The left edge of a 3 kg field instrument's metal deck needs protection for when the machine is tipped onto its side on concrete, in rain and sun. From the middle of the deck's top, with x to the right, y back and z up, the edge runs through (−66, −76), (−76, −61), (−77.5, −52), (−77.5, 30), (−76.5, 74) and (−72, 78.5) at its foot. It is 7 mm deep and leans inward 2 degrees toward the top. Below it the body's side stands at x = −76.6. Screw heads 4.2 mm across at (−71, −9.5) and (−71, 39) must stay within reach, and a keypad extends to x = −72.5 between y = −60 and −41. Nothing may pass x = −100. The yearly need is 8,000.

Soft material has to meet the ground before the deck does, along the whole side and round both corners. I mould it in chloroprene rubber, which stands weather, and bond it to the deck's edge.

Along the straight of the side the rubber is 7.5 mm thick and ends at x = −85. It thins toward the ends, to 3.4 mm at the deck's rear corner and 2.5 mm at the front one, but still stands outside the metal there. A 2 mm lip lies over the deck's top, so a blow from above also lands on rubber. The lip stops at about x = −75.5 beside the screws, clear of their heads, which end at −73.1. Below, the bumper hangs 4.8 mm past the deck's lower edge and stands up to 0.9 mm off the body's side.

The hollow for the deck widens downward with the deck's own 2 degree lean, so it comes straight off its core. Outer edges are rounded, 3.5 mm above and 1.5 mm below. A shallow groove crosses the top near the rear.

The part in FreeCAD (millimetres):

```python
"""Left bumper. The leather grain of its skin is etched in the mould."""

import math

import FreeCAD as App
import Part
from FreeCAD import Vector

DECK = 116
HOUSING_TOP = 109
DECK_PLAN = [(66, -76), (76, -61), (77.5, -52), (77.5, 30), (76.5, 74), (72, 78.5)]
DECK_DEPTH = DECK - HOUSING_TOP
BUMPER_FOOT, BUMPER_OUT = -11.8, [(71, -78.5), (82, -59), (85, -46), (85, 30), (79.5, 78), (73, 83)]
BUMPER_IN = [(65, -80), (65, -76), (72.5, -64), (75, -55), (76, 30), (74.5, 50), (71, 76), (71, 85)]


def sym(half):
    """The whole outline from its right half."""
    return [*half, *((-u, v) for u, v in reversed(half))]


def polygon_face(points):
    """A flat face inside the closed outline."""
    return Part.Face(Part.makePolygon([*points, points[0]]))


def prism(outline, z, height):
    """The outline extruded upwards from z."""
    return polygon_face([Vector(x, y, z) for x, y in outline]).extrude(Vector(0, 0, height))


def tapered_prism(outline, z, height, taper):
    """A convex, anticlockwise outline extruded upwards from z, its walls leaning in by taper degrees."""
    inset = height * math.tan(math.radians(taper))
    base = [Vector(x, y, z) for x, y in outline]
    top = []
    for i, corner in enumerate(base):
        a = (corner - base[i - 1]).normalize()
        b = (base[(i + 1) % len(base)] - corner).normalize()
        top.append(corner + (b - a) * (inset / a.cross(b).z) + Vector(0, 0, height))
    walls = [polygon_face([base[i - 1], base[i], top[i], top[i - 1]]) for i in range(len(base))]
    return Part.makeSolid(Part.makeShell([polygon_face(base[::-1]), *walls, polygon_face(top)]))


side = -1

bumper = prism(sym(BUMPER_OUT), BUMPER_FOOT, 2 - BUMPER_FOOT)
upright = [e for e in bumper.Edges if abs(e.Vertexes[0].Z - e.Vertexes[-1].Z) > 1]
bumper = bumper.makeFillet(5, upright)
top_face = max(bumper.Faces, key=lambda f: f.CenterOfMass.z)
bumper = bumper.makeFillet(3.5, top_face.Edges)
bottom_face = min(bumper.Faces, key=lambda f: f.CenterOfMass.z)
bumper = bumper.makeFillet(1.5, bottom_face.Edges)

keep = prism([(side * x, y) for x, y in [*BUMPER_IN, (90, 85), (90, -80)]], -12, 15)
bumper = bumper.common(keep)

deck = tapered_prism(sym(DECK_PLAN), -DECK_DEPTH, DECK_DEPTH, 2)
housing = prism(sym(DECK_PLAN), -13, 13 - DECK_DEPTH)
groove = Part.makeBox(180, 1, 1.6, Vector(-90, 63, 1.4))

result = bumper.cut(deck).cut(housing).cut(groove).removeSplitter()
Part.show(result)
```
